- Carries one row of four battery modules in a cargo drone. 40 a year.
- Datum: aircraft centre, x forward, y outboard, z = 0 on the supports.
- Supports: 50 mm wide ties at x = ±445, with M5 threads at y = 215 and 470; 20 mm wide bearers along x at y = 300 and 510.
- Modules: 15.6 kg each, 170 wide, y = 215 to 595, centred at x = ±98 and ±294. Climb loads them to 1.8 g.
- Five guide rails at x = 0, ±196 and ±392, each held by M4 screws from below at y = 255 and 555.
- M6 screws from above: at y = 209.7 and 611 on each module's centre; at y = 190 for x = ±100, ±290 and ±330.
- M4 earth stud at (445, 340).
- Legs stand outside x = ±410 from y = 605 outward; a 1.5 mm gusset stands on each tie's inner face, x = ±420, from y = 570 outward; a tube lies 35 below z = 0 beyond y = 630.
- Outdoors, damp.

The bearers and ties carry the 62 kg, so the tray can be thin: 1.5 mm 5052-H32, laser-cut, folded and painted. This alloy folds cleanly at a 2.5 mm inside radius.

Beyond the outer bearer the sheet overhangs by about 106 mm, just where the lock screws sit. Both long edges are therefore folded down by 32 mm. That ends 3 mm above the tube below.

The main sheet is 814 mm wide and passes between the legs with 3 mm each side. Ears from y = 190 to 565 reach out over the ties and stop 5 mm short of the gussets.

Under each module is a 150 x 340 mm window. The module still rests on 10 mm along each side and 20 mm at each end, and four windows save 0.8 kg. The strips between them, 46 mm wide, and those at the sides take the guide rails.

A 1.5 mm sheet holds no useful M6 thread, so fourteen 8.75 mm holes take pressed-in clinch nuts.

The part in build123d (millimetres):

```python
"""Battery tray."""

import math
from functools import cache
from build123d import *

LEG_X = 445
LEG_D = 70
BEAM = 50
TRAY_SCREWS = (215, 470)
TRAY_T, TRAY_R, TRAY_Y, TRAY_FLANGE, TRAY_EARS, TRAY_WINDOW = 1.5, 2.5, (174, 626), 32, (190, 565), (150, 340, 12)
MODULE_PITCH = 196
MODULE_Y = (215, 595)
MODULE_LUG = 16
GUIDE_SCREWS = (-150, 150)
STOP_SCREW_Y = 209.7
PANEL_SCREWS = [(x, y) for x in (-330, 330) for y in (-190, 190)]
COVER_SCREWS = [(x, y) for x in (-290, -100, 100, 290) for y in (-190, 190)]
EARTH_Y = 340
MODULE_X, GUIDE_X, MODULE_MID = [MODULE_PITCH * (k - 1.5) for k in range(4)], [MODULE_PITCH * (k - 2) for k in range(5)], sum(MODULE_Y) / 2
SIDES = (1, -1)


def bend_line(plane, a, b, angle, t, r):
    """The axis of a bend on the edge a to b of a sheet, the sheet's plane along that edge, and the plane of the flange, which lies to the left."""
    start, end = plane.from_local_coords(a), plane.from_local_coords(b)
    flat = Plane(start, x_dir=end - start, z_dir=plane.z_dir)
    axis = Axis(start + flat.z_dir * (t + r if angle > 0 else -r), flat.x_dir * math.copysign(1, angle))
    arm, normal = [v.rotate(Axis((0, 0, 0), axis.direction), abs(angle)) for v in (start - axis.position, flat.z_dir)]
    return axis, flat, Plane(axis.position + arm, x_dir=flat.x_dir, z_dir=normal)


def bend(plane, a, b, angle, t, r, leg=0):
    """Adds the bend to the part in hand, and a plain flange of that leg."""
    axis, flat, flange = bend_line(plane, a, b, angle, t, r)
    length = math.dist(a, b)
    revolve(flat * Face(Wire.make_polygon([(0, 0, 0), (length, 0, 0), (length, 0, t), (0, 0, t)])), axis, abs(angle))
    if leg:
        add(Solid.make_box(length, leg, t, flange))
    return flange


TRAY_HALF = LEG_X - LEG_D / 2 - 3
TRAY_NUTS = [(x, y) for x, y in PANEL_SCREWS + COVER_SCREWS if y > 0] + [(x, y) for x in MODULE_X for y in (STOP_SCREW_Y, MODULE_Y[1] + MODULE_LUG)]


@cache
def make_battery_tray():
    with BuildPart() as part:
        with BuildSketch():
            with Locations((0, sum(TRAY_Y) / 2)):
                Rectangle(2 * TRAY_HALF, TRAY_Y[1] - TRAY_Y[0])
            with Locations((0, sum(TRAY_EARS) / 2)):
                RectangleRounded(2 * LEG_X + BEAM - 2, TRAY_EARS[1] - TRAY_EARS[0], 8)
            with Locations(*[(x, MODULE_MID) for x in MODULE_X]):
                RectangleRounded(*TRAY_WINDOW, mode=Mode.SUBTRACT)
            for d, points in ((6, [(s * LEG_X, y) for s in SIDES for y in TRAY_SCREWS]),
                              (4.5, [(x, MODULE_MID + y) for x in GUIDE_X for y in GUIDE_SCREWS]), (8.75, TRAY_NUTS), (4, [(LEG_X, EARTH_Y)])):
                with Locations(*points):
                    Circle(d / 2, mode=Mode.SUBTRACT)
        extrude(amount=TRAY_T)
        for s, y in zip((-1, 1), TRAY_Y):
            bend(Plane.XY, (-s * TRAY_HALF, y), (s * TRAY_HALF, y), -90, TRAY_T, TRAY_R, leg=TRAY_FLANGE - TRAY_R)
    return part.part


result = make_battery_tray()
```
